This link joins the shoulder (J2) and elbow (J3) of a 5 kg welding robot. It must be light. Datum: J2 is the y axis; J3 is parallel to it at z 615.

- J2 reducer output: 136 mm round, face at y -76, M14 threads at (±42, 0) and (±39, ±28). Peak 1029 N m.
- J3 reducer output: 105 mm round, face at y -66, M10 threads at (±32, 0) and (±30, ±22) from J3. Peak 412 N m.
- Reducer cases that turn against this link, 160 and 123 mm round, begin 7 mm from those faces; their flanges, 190 and 145 round, reach y -60 and -52 with their screw heads.
- The turret ends at y -44, the elbow at -34. Only the elbow's stop pad, 81 to 107 mm from J3, reaches y -52.5; it meets a second stop screwed to this link, with 40 J.
- Crash: 28 kN on a stop screwed to it, 123 mm from J2.
- Two cables, 10 and 8 mm, with plugs of 15 and 12, run from J2 to J3 protected from spatter, through M25 fittings.
- 300 a year.

Light, stiff and closed round two cables: that asks for a hollow box. I have it sand cast in A356 with cores, and heat treated to T6.

The middle is 106 mm wide and about 100 deep, with walls of at least 7 mm, but for about 4 at the upper edge of the upper port's seat, which carries only a conduit fitting. A crash bends it with at most 28 × 0.123 = 3.4 kN m, or about 50 MPa, so stiffness and what the foundry can pour decide the wall.

Each end has a seat 6 mm deep that centres the reducer's output. Both seats are milled in one set-up, which keeps J2 and J3 parallel. The bolts go in from the open outer side, through 18 mm of metal at J2 and 32 at J3, and the bores round the seats clear the reducer cases by 1.5 mm all round, and by 1 mm at their ends and round the J2 flange.

The cables enter and leave by two M25 ports in the inner face. The 15 mm plug passes a port beside the 8 mm cable, so cables are changed with their plugs on.

As drawn the box isn't closed, though: it opens into both bolt recesses by windows about 65 mm wide, 18 high at J2 and 37 at J3, and spatter can fall through the upper one onto the cables. They need a glass-fibre sleeve of 25 mm bore from port to port, slid on over the plugs at the upper window, before the robot welds.

The part in build123d (millimetres):

```python
"""Lower arm."""

import math
from functools import cache
from typing import NamedTuple
from build123d import *

ARM_LENGTH = 615                          # J2 to J3
ELBOW_END = (0, ARM_LENGTH)
DRAFT = 1.2                               # degrees on cast walls
STOCK = 2.5                               # on cast faces that are machined
LEAD_IN = 0.6
PITCH = {3: 0.5, 4: 0.7, 5: 0.8, 6: 1, 8: 1.25, 10: 1.5, 12: 1.5, 14: 2, 16: 1.5, 25: 1.5, 32: 1.5}
CLEAR = {3: 3.4, 4: 4.5, 5: 5.5, 6: 6.6, 8: 9, 10: 11, 14: 15.5}
CORD = 2
GROOVE_DEEP = 1.55
BOLT_RING = {10: 12, 14: 16}              # bore of the O-ring that keeps the grease from a carrier bolt
PLUG_THREAD = 12
MARK_WIDE, MARK_DEEP = 4, 1.5             # an axis is at zero when a key of this width lies in the marks of both its links
STOP_PIN = (8, 20)
STOP_SLEEVE = (16, 11, 16)                # sleeves round the J2 stop's screws take the blow off them: outside, bore, length
CONDUIT_D = 25                            # the harness over J2 and J3


class Cycloid(NamedTuple):
    """A two-crank cycloidal reducer. Heights count from its output face toward the motor."""
    flange_d: float
    pilot_d: float
    output_d: float
    length: float
    flange: tuple
    circle: float
    screw: int
    bolt: int
    bolt_row: tuple       # the middle bolt's x, and the outer bolts' x and y
    module: float
    motor_at: float


RV40 = Cycloid(190, 160, 136, 76, (24, 48), 175, 8, 14, (42, 39, 28), 1, 146)
RV20 = Cycloid(145, 123, 105, 65, (20, 40), 133, 6, 10, (32, 30, 22), 0.7, 121)
REGISTER = 6                              # depth of the seats that centre the carriers


def polar(r, angle, at=(0, 0)):
    return (at[0] + r * math.cos(math.radians(angle)), at[1] + r * math.sin(math.radians(angle)))


def four(u, v, at=(0, 0)):
    return [(at[0] + a * u, at[1] + b * v) for a, b in ((1, 1), (-1, 1), (-1, -1), (1, -1))]


def disc(d, at=(0, 0)):
    return Face(Wire.make_circle(d / 2, Plane(origin=(*at, 0))))


def wrap(circles, grow=0):
    """The outline of a band laid anticlockwise round circles (u, v, r); a negative r is a hollow corner."""
    circles = [(Vector(u, v), r + grow) for u, v, r in circles]
    normals = [math.degrees(math.atan2((b - a).Y, (b - a).X) - math.acos((ra - rb) / (b - a).length))
               for (a, ra), (b, rb) in zip(circles, circles[1:] + circles[:1])]
    edges = []
    for k, (centre, r) in enumerate(circles):
        came, goes = normals[k - 1], normals[k]
        sweep = (goes - came) % 360 if r > 0 else -((came - goes) % 360)
        if r:
            edges.append(Edge.make_three_point_arc(*(centre + polar(r, came + sweep * t) for t in (0, 0.5, 1))))
        ahead, r_ahead = circles[(k + 1) % len(circles)]
        edges.append(Edge.make_line(centre + polar(r, goes), ahead + polar(r_ahead, goes)))
    return Face(Wire(edges))


def shape(corners):
    """A polygon, anticlockwise, through corners (u, v) or (u, v, radius)."""
    circles = []
    for k, corner in enumerate(corners):
        before, here, after = (Vector(corners[i % len(corners)][:2]) for i in (k - 1, k, k + 1))
        a, b, r = (before - here).normalized(), (after - here).normalized(), sum(corner[2:])
        centre = here + (a + b).normalized() * (r / math.sin(math.radians(a.get_angle(b)) / 2))
        circles.append((centre.X, centre.Y, r if b.cross(a).Z > 0 else -r))
    return wrap(circles)


def rect(u0, u1, v0, v1, r=0):
    return shape([(u0, v0, r), (u1, v0, r), (u1, v1, r), (u0, v1, r)])


def slot(a, b, wide):
    return wrap([(*a, wide / 2), (*b, wide / 2)])


def sector(radii, angles, r, grow=0, inset=0):
    """A piece of a ring round the origin, with rounded corners; its ends stand back from their radial lines by inset."""
    apex = polar(inset / math.sin(math.radians(angles[1] - angles[0]) / 2), sum(angles) / 2)
    with BuildSketch(mode=Mode.PRIVATE) as piece:
        Circle(radii[1] + grow)
        Circle(radii[0] - grow, mode=CUT)
        Polygon(apex, polar(2 * radii[1], angles[0] - grow, apex), polar(2 * radii[1], angles[1] + grow, apex), align=None, mode=COMMON)
        fillet(piece.vertices(), r)
    return piece.face()


SKETCH = {"X": Plane.YZ, "Y": Plane.XZ, "Z": Plane.XY}
AXIS = {"X": Vector(1, 0, 0), "Y": Vector(0, 1, 0), "Z": Vector(0, 0, 1)}
CUT, COMMON = Mode.SUBTRACT, Mode.INTERSECT


def sign(side):
    return 1 if side[0] == "+" else -1


def point(axis, level, at=(0, 0)):
    return SKETCH[axis].from_local_coords(at) + AXIS[axis] * level


def seat(side, level, at=(0, 0), turn=0):
    """A place on a face: z points out of that side."""
    plane = Plane(point(side[1], level, at), x_dir=SKETCH[side[1]].x_dir, z_dir=AXIS[side[1]] * sign(side))
    return plane.location * Rot(0, 0, turn)


def prism(outline, axis, start, end, mode=Mode.ADD):
    """Extrudes a sketch between two levels."""
    sketch = Pos(AXIS[axis] * min(start, end)) * (SKETCH[axis] * outline)
    extrude(sketch, abs(end - start), dir=AXIS[axis], mode=mode)


def turned(profile, axis="Z", at=(0, 0), mode=Mode.ADD):
    """Revolves a profile of (radius, level) or (radius, level, corner radius)."""
    revolve(seat("+" + axis, 0, at) * (Plane.XZ * shape(profile)), Axis(point(axis, 0, at), AXIS[axis]), mode=mode)


class Flat(NamedTuple):
    """A face milled right across, from that side down to its level."""
    name: str
    side: str
    level: float
    outline: Face
    depth: float = STOCK


class Rim(NamedTuple):
    """A ring-shaped face between two diameters."""
    name: str
    side: str
    level: float
    d: float
    inner: float
    at: tuple = (0, 0)
    depth: float = STOCK

    @property
    def outline(self):
        return Face(disc(self.d, self.at).outer_wire(), [disc(self.inner, self.at).outer_wire()])


class Pocket(NamedTuple):
    """A pocket whose floor lies at that level."""
    name: str
    side: str
    level: float
    outline: Face
    depth: float = STOCK


class Bore(NamedTuple):
    """A round pocket whose floor lies at that level. cored: the hole that is there before; lead: the level of its chamfered mouth;
    in_line: it is finished from the other side, together with the seat that it lines up with."""
    name: str
    side: str
    level: float
    d: float
    depth: float
    at: tuple = (0, 0)
    cored: float = 0
    lead: float = None
    in_line: bool = False


class Holes(NamedTuple):
    """Holes that start at that level: "drill", "ream", "tap" (blind), "tap through" or "counterbore".
    point: the angle of the drill's cone, where that is their floor."""
    name: str
    side: str
    level: float
    spots: list
    d: float
    depth: float
    kind: str = "drill"
    frame: Location = Location()
    point: float = 180

    def places(self, grip=0):
        """Where screws sit that clamp a piece of that thickness on these holes."""
        return [self.frame * seat(self.side, self.level + sign(self.side) * grip, spot) for spot in self.spots]


class Port(NamedTuple):
    """A hole square through a slanted wall, drilled or tapped."""
    mouth: Plane
    d: float
    depth: float
    tapped: bool = False


def hole_profile(holes):
    r, deep, cone = holes.d / 2, holes.depth, math.tan(math.radians(20))
    if holes.kind != "tap":
        return [(0, -deep - r * math.tan(math.radians(90 - holes.point / 2))), (r, -deep), (r, 0), (0, 0)]
    core, drilled = r - PITCH[holes.d] / 2, deep + 2 * PITCH[holes.d]
    return [(0, -drilled - core * cone), (core, -drilled), (core, -deep), (r, -deep), (r, 0), (0, 0)]


def machine(*features):
    """Cuts milled and drilled features into the piece that is being built."""
    for f in features:
        if isinstance(f, Port):
            add(f.mouth * Pos(0, 0, -f.depth) * Solid.make_cylinder(f.d / 2, f.depth + 2), mode=CUT)
            continue
        out = sign(f.side)
        if isinstance(f, Holes):
            tool = Solid.revolve(Plane.XZ * shape(hole_profile(f)), 360, Axis.Z)
            add([place * tool for place in f.places()], mode=CUT)
        elif isinstance(f, Bore):
            prism(disc(f.d, f.at), f.side[1], f.level, f.level + out * f.depth, CUT)
            if f.lead is not None:
                cone = Solid.make_cone(f.d / 2 - LEAD_IN, f.d / 2 + LEAD_IN, 2 * LEAD_IN)
                add(seat(f.side, f.lead - out * 2 * LEAD_IN, f.at) * cone, mode=CUT)
        else:
            prism(f.outline, f.side[1], f.level, f.level + out * (f.depth + 1), CUT)


def zero_mark(side, level, start, end):
    return Pocket("zero mark", side, level - sign(side) * MARK_DEEP, slot(start, end, MARK_WIDE), MARK_DEEP)


def stop_pin_holes(side, level, spots, press=0):
    return Holes("dowel holes", side, level, spots, STOP_PIN[0] - press, STOP_PIN[1] / 2 + 0.5, "ream")


def sleeve_holes(side, level, spots, press=0):
    """Those that grip the sleeves are milled into the stops; those in the links are drilled in a jig."""
    return Holes("sleeve holes", side, level, spots, STOP_SLEEVE[0] - press, STOP_SLEEVE[2] / 2 + 0.8, "ream", point=140 if press else 118)


def carrier_bolts(rv, at=(0, 0)):
    middle, u, v = rv.bolt_row
    return four(u, v, at) + [(at[0] + middle, at[1]), (at[0] - middle, at[1])]


def bolt_ring_seats(rv, side, level, at=(0, 0)):
    return [Bore("O-ring seat", side, level - sign(side) * GROOVE_DEEP, BOLT_RING[rv.bolt] + 2 * CORD, GROOVE_DEEP, spot)
            for spot in carrier_bolts(rv, at)]


CARRIER_WEB = 18
BOSS_NEAR = -44
SHOULDER_FACE = -76                        # y of the J2 carrier's face
ARM_LOW_R, ARM_TOP_R, ARM_WALL, ARM_CROWN = 104, 70, 7, 0.04
ARM_LOW_FACE, ARM_TOP_FACE = BOSS_NEAR - 2, -54
ELBOW_FACE = -66                           # y of the J3 carrier's face
LOW_FLOOR, TOP_FLOOR = SHOULDER_FACE - CARRIER_WEB, -98
ARM_SIDE = [(0, 0, ARM_LOW_R), (853, 303, -800), (453, 486, -400), (0, ARM_LENGTH, ARM_TOP_R), (-453, 486, -400), (-853, 303, -800)]
ARM_ROWS = [  # z, half width, inner y, outer y, half width of the flat, slope of the bevel
    (-112, 104, -52, -99, 88, 0.6), (-55, 104, -52, -115, 86, 0.6), (0, 104, -52, -133, 80, 0.55), (55, 91, -56, -154, 63, 0.5),
    (110, 77, -63, -175, 44, 0.5), (165, 65, -73, -188, 35, 0.55), (220, 57, -80, -192, 32, 0.65), (280, 53, -82, -188, 31, 0.8),
    (340, 53, -78, -179, 31, 0.95), (400, 53, -71, -167, 32, 1.1), (460, 53, -63, -153, 34, 1.2), (520, 54, -58, -137, 40, 1.2),
    (575, 62, -57, -121, 52, 1.0), (635, 70, -57, -108, 60, 0.8), (692, 70, -57, -99, 62, 0.8)]
LOW_RECESS = [(0, 0, 81), (0, 65, 35)]
TOP_RECESS = [(0, ARM_LENGTH, 57), (0, 545, 30)]
ARM_PADS = [(143, -194), (461, -163)]      # z and y of the two pads for the torch cable's clips
PAD_HOLE_PITCH, PAD_BLEND = 26, 4
ARM_PORTS = [((0, 290), -83), ((-16, 440), -68)]
ARM_EARTHS = [((0, 250), -82.5), ((0, 412), -70.5)]
BLOCK_SEAT, BLOCK_RADII, BLOCK_ANGLES, BLOCK_Z = -62, (111, 141), (55.5, 124.5), 126      # the stop of J2, round its axis
ARM_LUG_SEAT = -55
ARM_LUG_Z = 519
low_bolt_holes = Holes("J2 carrier bolts", "-Y", LOW_FLOOR, carrier_bolts(RV40), CLEAR[14], CARRIER_WEB)
top_bolt_holes = Holes("J3 carrier bolts", "-Y", TOP_FLOOR, carrier_bolts(RV20, ELBOW_END), CLEAR[10], ELBOW_FACE - TOP_FLOOR)
shoulder_outlet = Holes("J2 grease outlet", "-Y", LOW_FLOOR, [(0, 0)], PLUG_THREAD, CARRIER_WEB, "tap through")
elbow_outlet = Holes("J3 grease outlet", "-Y", TOP_FLOOR, [ELBOW_END], PLUG_THREAD, top_bolt_holes.depth, "tap through")
block_holes = Holes("shoulder stop screws", "+Y", BLOCK_SEAT, [polar(BLOCK_Z, 90 + a) for a in (-13, 13)], 10, 30, "tap")
block_sleeves = sleeve_holes("+Y", BLOCK_SEAT, block_holes.spots)
arm_lug_holes = Holes("elbow stop screws", "+Y", ARM_LUG_SEAT, [polar(94, a, ELBOW_END) for a in (252, 268)], 6, 12, "tap")
arm_lug_pin = stop_pin_holes("+Y", ARM_LUG_SEAT, [polar(94, 260, ELBOW_END)])
arm_port_holes = [Holes("conduit port", "+Y", y, [at], CONDUIT_D, 11, "tap through") for at, y in ARM_PORTS]
arm_earth_holes = [Holes("earth screw", "+Y", y, [at], 5, 9, "tap through") for at, y in ARM_EARTHS]
arm_tooling_holes = [Holes("tooling holes", "+Y", level, [(-u, z), (u, z)], CLEAR[6], deep)       # hold it on the mill
                     for level, u, z, deep in ((-68, 9, 88.5, 17), (-56, 21.5, 538, 21))]
elbow_zero_hole = arm_tooling_holes[1]._replace(name="zero pin hole", spots=arm_tooling_holes[1].spots[1:], d=8, kind="ream")
arm_cuts = [
    Rim("J2 boss face", "+Y", ARM_LOW_FACE, 2 * ARM_LOW_R + 6, 172),
    zero_mark("+Y", ARM_LOW_FACE, polar(ARM_LOW_R - 2, 180), polar(ARM_LOW_R + 3, 180)),
    Bore("room for the case screws", "+Y", -62, RV40.flange_d + 2, 16, cored=156),
    Bore("room for the J2 case", "+Y", SHOULDER_FACE + REGISTER, RV40.pilot_d + 3, 8, cored=126),
    Bore("J2 carrier seat", "+Y", SHOULDER_FACE, RV40.output_d, REGISTER, lead=SHOULDER_FACE + REGISTER),
    Rim("J3 boss face", "+Y", ARM_TOP_FACE, 2 * ARM_TOP_R + 4, 102, ELBOW_END),
    Bore("room for the J3 case", "+Y", ELBOW_FACE + REGISTER, RV20.pilot_d + 3, 6, ELBOW_END, 96),
    Bore("J3 carrier seat", "+Y", ELBOW_FACE, RV20.output_d, REGISTER, ELBOW_END, lead=ELBOW_FACE + REGISTER),
    *bolt_ring_seats(RV40, "+Y", SHOULDER_FACE), *bolt_ring_seats(RV20, "+Y", ELBOW_FACE, ELBOW_END),
    Pocket("shoulder stop seat", "+Y", BLOCK_SEAT, sector(BLOCK_RADII, BLOCK_ANGLES, 6.5, 4, 12)),
    Pocket("elbow stop seat", "+Y", ARM_LUG_SEAT, rect(-44, 26, ARM_LUG_Z - 16, ARM_LUG_Z + 12.5, 6.5)),
    *[Bore("port seat", "+Y", y, CONDUIT_D + 11, 6, at) for at, y in ARM_PORTS],
    *[Bore("earth seat", "+Y", y, 18, STOCK, at) for at, y in ARM_EARTHS],
    Pocket("J2 bolt seat", "-Y", LOW_FLOOR, wrap([(0, -10, 60), (44, 39, 11), (-44, 39, 11)])),
    Pocket("J3 bolt seat", "-Y", TOP_FLOOR, wrap([(0, ARM_LENGTH, 53), (-28, 578, 12), (28, 578, 12)])),
    *[Flat("clip pad", "-Y", y, rect(-44, 44, z - 14, z + 14)) for z, y in ARM_PADS],
]
arm_jig_cuts = [low_bolt_holes, top_bolt_holes, shoulder_outlet, elbow_outlet, block_holes, block_sleeves, arm_lug_holes, arm_lug_pin,
                elbow_zero_hole, *arm_port_holes, *arm_earth_holes,
                *[Holes("clip screws", "-Y", y, [(k * PAD_HOLE_PITCH, z) for k in (-1, 0, 1)], 6, 8, "tap") for z, y in ARM_PADS]]


def arm_section(z, half, inner, outer, flat, slope):
    """A crowned outer face between two bevels, and a crowned inner face, carried on past the arm's flanks."""
    def face(level, way, start, steep):
        right = [2, 8, start - 11, start - 5, start, start + 4, start + 7, half + 10]
        poles = [(u, level + way * (ARM_CROWN * abs(u) + steep * max(abs(u) - start, 0)), z) for u in [-u for u in right[::-1]] + right]
        return Edge.make_bspline(poles, [0] * 3 + list(range(len(poles) - 2)) + [len(poles) - 3] * 3, 3)

    front, back = face(outer, 1, flat, slope), face(inner, -1, half - 5, 0.7)
    return Wire([front, Edge.make_line(front @ 1, back @ 1), back, Edge.make_line(back @ 0, front @ 0)])


def arm_pad(circles, root, face):
    """A pad between two levels of y; its raw face falls away from the parting."""
    way, drop = (1 if face > root else -1), 60 * math.tan(math.radians(DRAFT))
    with BuildPart() as pad:
        prism(wrap(circles), "Y", root, face + way)
        prism(shape([(-60, root), (60, root), (60, face - way * drop), (0, face), (-60, face - way * drop)][::way]), "Z", 0, ARM_LENGTH, COMMON)
    return pad.part


@cache
def arm_shell():
    with BuildPart() as shell:
        add(Solid.make_loft([arm_section(*row) for row in ARM_ROWS]))
        prism(wrap(ARM_SIDE), "Y", -220, -30, COMMON)
        outer = min(shell.faces().filter_by(GeomType.BSPLINE), key=lambda face: face.center().Y)
        fillet(outer.edges(), 5)
        prism(disc(2 * ARM_LOW_R), "Y", -78, ARM_LOW_FACE + STOCK)
        prism(disc(2 * ARM_TOP_R, ELBOW_END), "Y", -76, ARM_TOP_FACE + STOCK)
        for z, y in ARM_PADS:
            add(arm_pad([(-28, z, 9), (0, z - 0.8, 9), (28, z, 9), (0, z + 0.8, 9)], y + 30, y - STOCK))
        outer = min(shell.faces().filter_by(GeomType.BSPLINE), key=lambda face: face.center().Y)
        fillet([edge for root in outer.inner_wires() for edge in root.edges()], PAD_BLEND)
        add(arm_pad([(-33, BLOCK_Z - 3, 13), (0, BLOCK_Z - 4, 13), (33, BLOCK_Z - 3, 13), (0, BLOCK_Z + 2, 13)], -78, BLOCK_SEAT + STOCK))
        add(arm_pad([(-29, ARM_LUG_Z + 1.5, 10), (0, ARM_LUG_Z - 2, 10), (8, ARM_LUG_Z + 1, 10), (0, ARM_LUG_Z + 2.4, 10)], -66, ARM_LUG_SEAT + STOCK))
    return shell.part


@cache
def arm_rooms():
    def room(z, half, inner, outer, flat, slope):
        u, low, high = half - ARM_WALL, outer + ARM_WALL + 2, inner - ARM_WALL - 2
        return Pos(0, 0, z) * shape([(flat - 4, low, 6), (u, low + (u - flat + 4) * slope, 6), (u, high, 10),
                                     (-u, high, 10), (-u, low + (u - flat + 4) * slope, 6), (4 - flat, low, 6)]).outer_wire()

    with BuildPart() as hollow:
        add(Solid.make_loft([room(*row) for row in ARM_ROWS[3:13]]))
        prism(rect(-120, 120, 82, 552), "Y", -220, -30, COMMON)
        prism(disc(2 * ARM_LOW_R + 6), "Y", -84, -30, CUT)
        prism(disc(2 * ARM_TOP_R + 6, ELBOW_END), "Y", -76, -30, CUT)
        for spot in block_holes.spots:
            turned([(0, BLOCK_SEAT - 39), (9, BLOCK_SEAT - 39, 4), (14, BLOCK_SEAT - 10), (14, -30), (0, -30)], "Y", spot, CUT)
        prism(slot(*arm_lug_holes.spots, 16), "Y", ARM_LUG_SEAT - 19, -30, CUT)
        for z, y in ARM_PADS:
            prism(rect(-70, 70, z - 9, z + 9), "Y", y - 10, y + 24, CUT)
        prism(wrap(LOW_RECESS), "Y", -205, LOW_FLOOR - STOCK)
        prism(wrap(TOP_RECESS), "Y", -170, TOP_FLOOR - STOCK)
        prism(wrap([(-24, 562, 10), (0, 543, 27), (24, 562, 10)]), "Y", -110, -76)
        for at, y in ARM_PORTS:
            prism(disc(CONDUIT_D - 7, at), "Y", y - 25, y + 30)
    with BuildPart() as low_cup:
        face = ARM_LOW_FACE + STOCK
        turned([(0, SHOULDER_FACE + STOCK), (65, SHOULDER_FACE + STOCK), (65, -67.5), (79, -67.5), (79, -59.5), (93.5, -59.5),
                (93.5, face), (ARM_LOW_R + 3, face), (ARM_LOW_R + 3, face + 20), (0, face + 20)], "Y")
        prism(rect(-20, 20, 70, 99, 6), "Y", arm_tooling_holes[0].level, face)
        prism(rect(-20, 20, 90, 110, 6), "Y", BLOCK_SEAT + STOCK, face + 20)
    with BuildPart() as top_cup:
        face = ARM_TOP_FACE + STOCK
        turned([(0, ELBOW_FACE + STOCK), (50, ELBOW_FACE + STOCK), (50, -57.5), (60.5, -57.5), (60.5, face),
                (ARM_TOP_R + 3, face), (ARM_TOP_R + 3, face + 20), (0, face + 20)], "Y", ELBOW_END)
    return hollow.part, low_cup.part, top_cup.part


shell = arm_shell()
rooms = arm_rooms()
features = arm_tooling_holes + arm_cuts + arm_jig_cuts

with BuildPart() as piece:
    add(shell)
    for room in rooms:
        add(room, mode=CUT)
    machine(*features)

result = piece.part
```
